- Floor plate of an indoor robot carrying 1000 kg; the chassis is welded on it. 3000 a year.
- Datum: robot's centre, x forward. Underside 28 above floor. Body wall: radius 534, flats y ±412.
- Castors sweep Ø150 at (395,±208), (−400,±125). Drive units fill |x|≤78, |y| 312–395; wheels leave sideways.
- Cameras enter through 136×122 about (32,0).
- Weld tabs, 30 long: 5 thick (−270/0/250,±121.5); 8 thick (240,±187/±353); crosswise 6 thick (199,0/±270), (287,±155/±320), (−400,0).
- Lift: M8 (±95,±95), Ø8 dowels ±(76,101).
- M6: (140/316,±328), (327,±111), (±142,±392).
- M5: (±168/±188,±388), (−498/486,±42), (247/407,±111), (−44/108,±50), (±116,±360), (−185,±288), (−250,−222), (−288,303), (−300,0); radius 507, ±9 across, at ±16.5°, ±163.5°.
- Ø4 pins: (486,±20).
- M4: (−270/−140,±342), (−390/−260,±262), (82/148,−284/−216/−199/−133), (−288,−218/−134), (−235,134/218), (88,208/302), (163,165/307).
- M3: (−185/−75,−226/−146).

Nearly everything in the robot is located from this plate, so it is one laser-cut piece of S355 rather than several joined ones. At 6 mm thick it gives an M6 screw six turns of thread, and no nuts are needed underneath.

The outline stands 3 mm outside the body wall, which protects the wall's foot. Tab slots are 0.2 mm larger than the tabs, so the chassis plates locate themselves for welding. The holes that locate the lift, the front pins and the covers are drilled after welding, because weld shrinkage would move them.

The castor holes are 156 mm across, 3 mm clear of the sweep all round. The wheel slots are 168 mm wide and run out through the edge, so a wheel can leave sideways. A further window of 160 x 156 mm at x = 335 takes out about 1.2 kg.

The part in build123d (millimetres):

```python
"""Base plate."""

import math
from build123d import *

BASE_Z, BASE_T, BASE_LIP = 28, 6, 3
FLOOR = BASE_Z + BASE_T
BODY_R = 534
BODY_Y = 412
FLANK_SCREW_X = 178
COVER_SCREW_AT = 16.5
SPINE_Y = 119
SPINE_T = 5
SPINE_MID = SPINE_Y + SPINE_T / 2
WEB_X = 196
SHORT_WEB_X = 284
WEB_T = 6
LUG_T, LUG_YS = 8, (183, 349)
TAB_L = 30
TAB_PLAY = 0.2
SPINE_TABS = (-270, 0, 250)
WEB_TABS = (-270, 0, 270)
SHORT_WEB_TABS = (155, 320)
CASTOR_WELL_D = 156
FRONT_CASTOR = (395, 208)
REAR_CASTOR = (-400, 125)
WHEEL_SLOT_X = 84
WHEEL_SLOT_Y = 309
SILL_HOLES = [(-142, 392), (142, 392)]
SIDES = (1, -1)
ARM_Y = 322
ARM_T = 12
PIVOT_X = 240
ARM_MID = ARM_Y + ARM_T / 2
BUFFER_XS = (316, 140)
ARCH_HOLES = [(-116, 360), (116, 360)]
FOOT_BOLTS = 190
DOWELS = [(76, 101), (-76, -101)]
DOWEL_SEAT = 7.97
HATCH_X = 32
HATCH_OPENING = (136, 122)
HATCH_BOLTS = (152, 100)
BATTERY_X = 327
BATTERY_L = 230
BATTERY_W = 206
ROD_Y = 111
POWER_AT, POWER_L, POWER_W = (-130, -186), 120, 90
DRIVES = [(-205, 342), (-205, -342), (-325, -262), (-325, 262)]  # left wheel, right wheel, lift, turn
DRIVE_HOLES = [(-65, 0), (65, 0)]
CONTACTORS = [(148, -250), (82, -250)]
CONTACTOR_HOLES = [(0, -34), (0, 34)]
FUSES = [(x, -166) for x, _ in CONTACTORS]
FUSE_HOLES = [(0, -33), (0, 33)]
CONVERTER_AT, SAFETY_AT, CASE_HOLES = (-288, -176), (-235, 176), [(0, -42), (0, 42)]
RADIO_AT, RADIO_HOLES = (88, 255), [(0, -47), (0, 47)]
COMPUTER_AT = (163, 236)
COMPUTER_HOLES = [(0, -71), (0, 71)]
LIDAR_BACK, PORT_BACK, NOSE_FOOT_HOLES, NOSE_PINS, NOSE_PIN_SEAT = 462, 474, [(24, -42), (24, 42)], [(24, -20), (24, 20)], 3.98
STRAP_X = -300
SIDE_BRACKET_HOLES = [(388, -10), (388, 10)]
POST_HOLES = [(507, -9), (507, 9)]
POST_CLIPS = [(-185, 288, 180), (-185, -288, 180), (-250, -222, 0), (-288, 303, 0)]  # left wheel, right wheel, lift, turn


def polar(r, angle):
    return r * math.cos(math.radians(angle)), r * math.sin(math.radians(angle))


def grid(dx, dy, x=0, y=0):
    return [(x + i * dx / 2, y + j * dy / 2) for i in (-1, 1) for j in (-1, 1)]


def rods(points, d, z0, z1, mode=Mode.ADD, plane=Plane.XY):
    """Round bosses from z0 to z1 above a plane, in the part that is being built."""
    with Locations(plane), Locations(*[(x, y, (z0 + z1) / 2) for x, y in points]):
        Cylinder(d / 2, abs(z1 - z0), mode=mode)


def holes(points, d, z0, z1, plane=Plane.XY):
    rods(points, d, z0, z1, Mode.SUBTRACT, plane)


def moved(points, x=0, y=0, angle=0):
    """Points of a piece's own hole pattern, where the piece stands."""
    c, s = polar(1, angle)
    return [(x + c * u - s * v, y + s * u + c * v) for u, v in points]


def side_bracket_places():
    return [(x, 0, a) for a in (-90, 90) for x in (-FLANK_SCREW_X, FLANK_SCREW_X)]


def post_angles():
    return [end + a for end in (0, 180) for a in (-COVER_SCREW_AT, COVER_SCREW_AT)]


def post_screw_spots():
    """M5 through the feet of the side brackets and cover posts."""
    return [p for place in side_bracket_places() for p in moved(SIDE_BRACKET_HOLES, *place)] + [p for a in post_angles() for p in moved(POST_HOLES, angle=a)]


def port_screw_spots():
    return moved(NOSE_FOOT_HOLES, -PORT_BACK, 0, 180)


def both_sides(points):
    return points + moved(points, angle=180)


def hatch_spots():
    return grid(*HATCH_BOLTS, HATCH_X)


def unit_screw_spots():
    """M4 through the feet of the drives, contactors, fuse holders, converter, safety controller, radio and computer."""
    units = ((DRIVE_HOLES, DRIVES), (CONTACTOR_HOLES, CONTACTORS), (FUSE_HOLES, FUSES), (CASE_HOLES, [CONVERTER_AT, SAFETY_AT]), (RADIO_HOLES, [RADIO_AT]), (COMPUTER_HOLES, [COMPUTER_AT]))
    return [p for pattern, places in units for place in places for p in moved(pattern, *place)]


def battery_tray_spots():
    return grid(160, 2 * ROD_Y, BATTERY_X)


def power_board_spots():
    return grid(POWER_L - 10, POWER_W - 10, *POWER_AT)


def buffer_spots():
    return [(x, s * ARM_MID) for s in SIDES for x in BUFFER_XS]


def castor_spots():
    return [(x, s * y) for x, y in (FRONT_CASTOR, REAR_CASTOR) for s in SIDES]


def rod_spots():
    return [(BATTERY_X, s * ROD_Y) for s in SIDES]


def tab_slots():
    """The base plate's slots for the tabs: x, y, the tab's direction and its thickness."""
    return [*[(x, s * SPINE_MID, 0, SPINE_T) for s in SIDES for x in SPINE_TABS], *[(PIVOT_X, s * (y + LUG_T / 2), 0, LUG_T) for s in SIDES for y in LUG_YS],
            *[(WEB_X + WEB_T / 2, y, 90, WEB_T) for y in WEB_TABS], *[(SHORT_WEB_X + WEB_T / 2, s * y, 90, WEB_T) for s in SIDES for y in SHORT_WEB_TABS],
            (REAR_CASTOR[0], 0, 90, WEB_T)]


with BuildPart() as plate:
    with BuildSketch(Plane.XY.offset(BASE_Z)):
        Circle(BODY_R + BASE_LIP)
        Rectangle(1200, 2 * (BODY_Y + BASE_LIP), mode=Mode.INTERSECT)
        with Locations((HATCH_X, 0)):
            RectangleRounded(*HATCH_OPENING, 12, mode=Mode.SUBTRACT)
        with Locations((BATTERY_X + 8, 0)):
            RectangleRounded(BATTERY_L - 70, BATTERY_W - 50, 25, mode=Mode.SUBTRACT)  # saves weight; the battery's tray shuts it
        with Locations(*both_sides([(0, BODY_Y)])):
            RectangleRounded(2 * WHEEL_SLOT_X, 2 * (BODY_Y - WHEEL_SLOT_Y), 16, mode=Mode.SUBTRACT)
        for x, y, angle, t in tab_slots():
            with Locations((x, y)):
                Rectangle(TAB_L + TAB_PLAY, t + TAB_PLAY, rotation=angle, mode=Mode.SUBTRACT)
    extrude(amount=BASE_T)
    holes(castor_spots(), CASTOR_WELL_D, BASE_Z, FLOOR)
    holes(DOWELS, DOWEL_SEAT, BASE_Z, FLOOR)
    holes(moved(NOSE_PINS, LIDAR_BACK), NOSE_PIN_SEAT, BASE_Z, FLOOR)
    holes(grid(FOOT_BOLTS, FOOT_BOLTS), 8, BASE_Z, FLOOR)
    holes(buffer_spots() + rod_spots() + both_sides(SILL_HOLES), 6, BASE_Z, FLOOR)
    holes(post_screw_spots() + port_screw_spots() + moved(NOSE_FOOT_HOLES, LIDAR_BACK) + battery_tray_spots() + hatch_spots() + both_sides(ARCH_HOLES)
          + [clip[:2] for clip in POST_CLIPS] + [(STRAP_X, 0)], 5, BASE_Z, FLOOR)
    holes(unit_screw_spots(), 4, BASE_Z, FLOOR)
    holes(power_board_spots(), 3, BASE_Z, FLOOR)

result = plate.part
```
